Once a year the vacuum seal of a spin coater's spindle is changed from below, through a hole in the base plate. Between services the hole has to be shut, because mains equipment stands inside.

- Datum: the spindle axis, x to the right; z up from the bench.
- Base plate: aluminium, underside at z 22, with a 66 mm hole on the axis and two M4 threads at x ±39, y 0.
- Neighbours under the plate: four bolts with 12 mm washers at (±40, ±40).
- Nothing may come lower than z 15.
- It must need a tool to open, and come off without disturbing anything else.
- It carries only its own weight.
- Spilt photoresist, PGMEA, isopropanol and ethanol may creep under the machine.
- Make 150 a year, with no money for tooling.

This is a lid with no load, so a flat disc is enough. I cut it by laser from 1.5 mm 5052-H32 and tumble it to take off the burrs. Bare aluminium stands the solvents and needs no paint; the disc weighs 45² × π × 1.5 × 0.00268 = 26 g.

- **Diameter:** 90 mm laps the 66 mm hole by 12 mm all round. The nearest washers begin 50.6 mm from the axis, so 5.6 mm stays free and the spindle's bolts need not be touched.
- **Holes:** two of 4.5 mm on a 78 mm circle suit the M4 threads. Each leaves 3.75 mm of metal to the disc's rim, and as much lap to the edge of the opening.
- **Height:** disc and button heads together take about 4 mm, down to z 18.

The disc is the same from both sides, so it cannot be fitted wrongly.

The model, in OpenSCAD:

```openscad
// Service cover. Shuts the opening under the spindle, through which the lip seal is changed.
// z = 0 is the disc's underside, 20.5 above the bench

$fn = 180;

CLEAR_M4 = 4.5;
COVER_D = 90;
COVER_T = 1.5;
COVER_SCREWS_D = 78;
COVER_SCREWS = 2;
eps = 0.01;

// Even places on a pitch circle.
module on_circle(diameter, count, start = 0) {
    for (k = [0 : count - 1])
        rotate([0, 0, start + 360 * k / count])
            translate([diameter / 2, 0, 0])
                children();
}

difference() {
    cylinder(d = COVER_D, h = COVER_T);
    on_circle(COVER_SCREWS_D, COVER_SCREWS)
        translate([0, 0, -eps])
            cylinder(d = CLEAR_M4, h = COVER_T + 2 * eps);
}
```
